A safety scanner looks out through a slot at each end of our carrier. We need the slot's ceiling, which keeps dirt and fingers out of the body; 1,000 a year.

Measure y from the wheel axle and x from the centreline. The ceiling lies from 171 to 174 above the floor. There the ABS V0 shell's outside is 672 wide and ends at y = 464, with a 1,394 bow and 114 corners; the slot in the shell begins at y = 362. The slot's back wall, 3 thick, stands below, in two pieces that leave 86 free between them for the scanner. Its inner face is at y = 397 from x = 43 out to x = 125, and from there it sweeps back by 9° to both sides.

The scanner's round cap, 72 across, passes up through the ceiling at y = 418. At the tail the shell is pulled off outward while the scanner stays, and in a knock either shell may shift by 2 mm.

The piece is flat, so I rout it from 3 mm ABS V0 sheet; under a laser this flame-retardant grade would melt at the edge and give off toxic fumes. Being the shell's own material, it glues well to the shell and to the wall below.

The outer edge follows the shell's outside at this height and closes the cut flush. The back edge lies at y = 396 in the middle, 1 mm behind the wall, and then sweeps back by the same 9°, so the wall has a glue face along its length.

The scanner decides the opening. A closed hole would trap the cap when the tail's shell comes off, so I cut a notch, 78 wide and open towards the vehicle's middle. Its closed end has corners of 36 radius and stops at y = 457. That leaves 3 mm round the cap, more than the shell's shift, and a strip of 7 mm in front that keeps the outer edge in one piece.

CAD program (build123d, mm):

```python
"""Slot roof. z = 0 is its underside, 171 above the floor; x and y are the vehicle's."""

import math
from build123d import *

SIDES = (1, -1)
HALF_W, HALF_L = 342, 470  # at the shell's lower edge
BOW_R, CORNER_R = 1400, 120
HEM_Z = 64
SHELL_DRAFT = 3
SCANNER_GAP = 3
SLOT_Z, SLOT_H, LINER_T, SLOT_END_Y = 135, 36, 3, 362
SLOT_BACK = 400
SLOT_FLAT_X = 125
SLOT_SWEEP = 9
SCANNER_Y = 418
SCANNER_HEAD_D = 72


def lean(z):
    """How far the shell's wall stands in from its lower edge at height z."""
    return (z - HEM_Z) * math.tan(math.radians(SHELL_DRAFT))


def plan(inset):
    """The body from above, drawn in by inset."""
    with BuildSketch() as outline:
        Rectangle(2 * (HALF_W - inset), 4 * HALF_L)
        for side in SIDES:
            with Locations((0, side * (HALF_L - BOW_R))):
                Circle(BOW_R - inset, mode=Mode.INTERSECT)
        fillet(outline.vertices(), CORNER_R - inset)
    return outline.sketch


z = SLOT_Z + SLOT_H + LINER_T
notch = SCANNER_HEAD_D + 2 * SCANNER_GAP
notch_r = SCANNER_HEAD_D / 2

back, knee = SLOT_BACK - LINER_T - 1, SLOT_FLAT_X - 15
run = (back - SLOT_END_Y) / math.tan(math.radians(SLOT_SWEEP))
with BuildPart() as part:
    with BuildSketch():
        add(plan(lean(z)))
        split(bisect_by=Plane.ZX.offset(SLOT_END_Y))
        Polygon((knee, back), (-knee, back), (-knee - run, SLOT_END_Y), (knee + run, SLOT_END_Y), align=None, mode=Mode.SUBTRACT)
        with Locations((0, SCANNER_Y - notch / 2)):
            RectangleRounded(notch, 2 * notch, notch_r, mode=Mode.SUBTRACT)
    extrude(amount=LINER_T)

result = part.part
```
